A toy's camera head is tilted by a small gearmotor through this part and a 36-tooth acetal wheel of module 0.5. The wheel has straight teeth, 4 mm wide, and its axis crosses 12.55 mm above the motor's. Along the motor's axis, take the point under the wheel as datum. The motor's face is 11.5 mm behind it, and the shaft ends 1.5 mm behind it. The shaft is 3 mm thick, with a flat that leaves 2.5. A fixed stop stands 5.3 mm ahead. Round the axis the head's swinging neck leaves a radius of 4.1 mm free as far as 5 mm behind the datum. From there to the motor it leaves 2.9 mm with the head up at its 45 degree limit, and 2.6 mm when the head is pushed on to its stop at 47.5 degrees. The motor turns at 150 rpm and the head should tilt at 25 degrees a second. It must stay put with the power off, even when pushed with 0.09 N m at the wheel. Production is 30,000 a year.

150 rpm over 36 teeth is 25 degrees a second with a single-start thread. On a pitch diameter of 7 mm its lead angle is atan(1.57 / 22) = 4.1 degrees, low enough for friction to hold the head. Two starts would double the angle, to about where plastic begins to slip.

The 7 mm also leaves 1.4 mm of wall between the thread's root and the shaft. PA6 runs well against the acetal wheel, and the worm is moulded lying in the parting face, so it needn't be unscrewed from the tool.

The thread is 10 mm long, and a plain hub of 5.5 mm reaches back toward the motor. The bore has the shaft's flat and is slightly tight, 2.97 mm, over 7.5 mm, with a tapered mouth. The shaft's tip meets a step in the bore, which sets the worm's place. A push of 0.09 N m makes 10 N of thrust. Forward, the worm's end meets the stop after 0.3 mm, so the press fit needn't hold it alone.

The thread's radius of 4 mm passes the neck by 0.1 mm. The hub as drawn is 5.45 mm across, a radius of 2.73 mm: it clears the neck at the 45 degree limit, but a head pushed on to its stop would press 0.1 mm into it. The hub must be slimmed to 4.8 mm across, which clears the neck by 0.2 mm there and still leaves 0.9 mm of wall round the shaft.

CAD program (build123d, mm):

```python
"""Worm. Its origin is the datum under the wheel; Z points ahead, away from the motor, and Y up to the wheel."""

import math
from build123d import *

RIB_DRAFT = 0.7
BEARING_LAND = 7.5
MODULE = 0.5
HINGE_Y = -36
WORM_D = 7
WORM_LENGTH = 10
WORM_HUB = 5.5
WORM_PLAY = 0.04
TILT_MOTOR_Y = HINGE_Y + WORM_LENGTH / 2 + WORM_HUB + 1
N20_SHAFT = 10


def tan(degrees):
    return math.tan(math.radians(degrees))


def turned(*profile, at=(0, 0)):
    """A body of revolution about Z through the points (r, z)."""
    return Solid.revolve(Face(Wire.make_polygon([(r, 0, z) for r, z in profile])), 360, Axis.Z).moved(Location(at))


def rod(x, y, z0, z1, d):
    return Solid.make_cylinder(d / 2, abs(z1 - z0), Plane((x, y, min(z0, z1))))


def box(x0, x1, y0, y1, z0, z1):
    return Solid.make_box(abs(x1 - x0), abs(y1 - y0), abs(z1 - z0), Plane((min(x0, x1), min(y0, y1), min(z0, z1))))


def post(x, y, root, tip, d, draft=RIB_DRAFT):
    """A boss, or the steel that makes a well: d across at its tip and wider at its root."""
    return turned((0, root), (d / 2 + abs(tip - root) * tan(draft), root), (d / 2, tip), (0, tip), at=(x, y))


def flat_shaft(d, flat, z0, z1):
    """The N20's shaft: round, with a flat on +Y."""
    return rod(0, 0, z0, z1, d) - box(-d, d, flat - d / 2, d, z0, z1)


lead, half, pitch_r = math.pi * MODULE, WORM_LENGTH / 2, WORM_D / 2
width = lambda r: lead / 4 + WORM_PLAY / 2 + (r - pitch_r) * tan(20)
root, past = pitch_r - 1.25 * MODULE, pitch_r + MODULE + 0.1
section = Face(Wire.make_polygon([(root, 0, -width(root)), (past, 0, -width(past)), (past, 0, width(past)), (root, 0, width(root))]))
groove = Solid.sweep(section, Edge.make_helix(lead, lead, pitch_r), is_frenet=True).rotate(Axis.Z, 90)
with BuildPart() as worm:
    add(rod(0, 0, -half, half, WORM_D + 2 * MODULE).rotate(Axis.Z, 37))
    for k in range(-4, 4):
        add(groove.moved(Location((0, 0, k * lead))), mode=Mode.SUBTRACT)
    add(rod(0, 0, -half - WORM_HUB, -half, 2 * root - 0.3))
    # The shaft's flat drives it, and its tip seats on the step of the bore
    mouth, step = -half - WORM_HUB, HINGE_Y - TILT_MOTOR_Y + N20_SHAFT
    add([post(0, 0, mouth, step - BEARING_LAND, 3.05, 3), flat_shaft(2.97, 2.48, mouth, step), post(0, 0, step, half, 1.7)], mode=Mode.SUBTRACT)

result = worm.part
```
